Design the stiffener for the foot of a field robot's frame; 160 are needed a year. The foot's main plate is 8 mm thick and 168 mm wide where it bolts to a pivot hub. Its studs reach 46 mm above the pivot axis, and their nuts come within 65 mm of the foot's centreline. A second plate stands parallel to it, 68 mm from its back face, between 188 and 308 mm above the axis; the frame's legs are clamped to both plates. One stiffener stands upright at 70 mm on each side of the centreline and is welded to both plates. The main plate ends 85 mm below the axis, and its lower corners are rounded at 30 mm. Together, the pair and the main plate must carry about 1,100 N m that tries to bend the foot sideways, out of the main plate's plane. The foot is outdoors, in mud and rain.

Alone, the main plate would bend at 1,100,000 / (168 × 8² / 6) = 614 MPa, far past yield, so these ribs give the foot its depth. I laser-cut them from 5 mm S355, which welds well to the plates, and coat them with the finished foot.

Where the two plates face each other the rib is 68 mm wide and fills the gap. Below that it tapers to 32 mm, since the studs take the moment out step by step. Just above the top studs it is still about 53 mm wide. There, two ribs and the plate give a section of about 10 cm³, so the stress is near 110 MPa.

At 5 mm thick the rib's inner face lies 67.5 mm from the centreline, which leaves 2.5 mm beside the stud nuts. That is too little for a fillet weld, so for 40 mm beside the outermost nut the rib is welded on its outer face only. The rib ends 8 mm above the plate's lowest edge, but the plate's rounded corner leaves only 1.6 to 4.8 mm below it there. The fillets therefore stop 10 mm short of that end, which carries next to nothing. What stays unwelded is closed with seam sealer before the foot is coated. A 60 mm radius eases the knee where the taper begins.

The model, in FreeCAD:

```python
"""Foot rib."""

import math

import FreeCAD as App
import Part
from FreeCAD import Vector

PIVOT_Z = 480
PLATE = 5
THICK_PLATE = 8
CLAMP_LENGTH = 120
LEG_GAP = 84
FOOT_CLAMP_Z, FOOT_BOTTOM, FOOT_KNEE = 728, 395, 610


def rounded(*corners):
    """A face from corners (x, y), or (x, y, radius) where they are rounded."""
    runs = []
    for k, corner in enumerate(corners):
        here, before, after = (Vector(*corners[(k + i) % len(corners)][:2], 0) for i in (0, -1, 1))
        if len(corner) == 2:
            runs.append([here])
            continue
        a, b = (before - here).normalize(), (after - here).normalize()
        half = math.acos(a.dot(b)) / 2
        run = corner[2] / math.tan(half)
        middle = (a + b).normalize() * (corner[2] * (1 / math.sin(half) - 1))
        runs.append([here + a * run, here + middle, here + b * run])
    edges = []
    for run, following in zip(runs, runs[1:] + runs[:1]):
        if len(run) == 3:
            edges.append(Part.Arc(*run).toShape())
        if (run[-1] - following[0]).Length > 1e-6:
            edges.append(Part.LineSegment(run[-1], following[0]).toShape())
    return Part.Face(Part.Wire(edges))


RIB_WIDTH = LEG_GAP - 2 * THICK_PLATE
FOOT_UP = FOOT_CLAMP_Z - PIVOT_Z

top, bottom = FOOT_UP + CLAMP_LENGTH / 2, FOOT_BOTTOM - PIVOT_Z + 8
profile = rounded((0, bottom), (32, bottom, 12), (RIB_WIDTH, FOOT_KNEE - PIVOT_Z, 60), (RIB_WIDTH, top), (0, top))
rib = profile.extrude(Vector(0, 0, PLATE))

result = rib
Part.show(result)
```
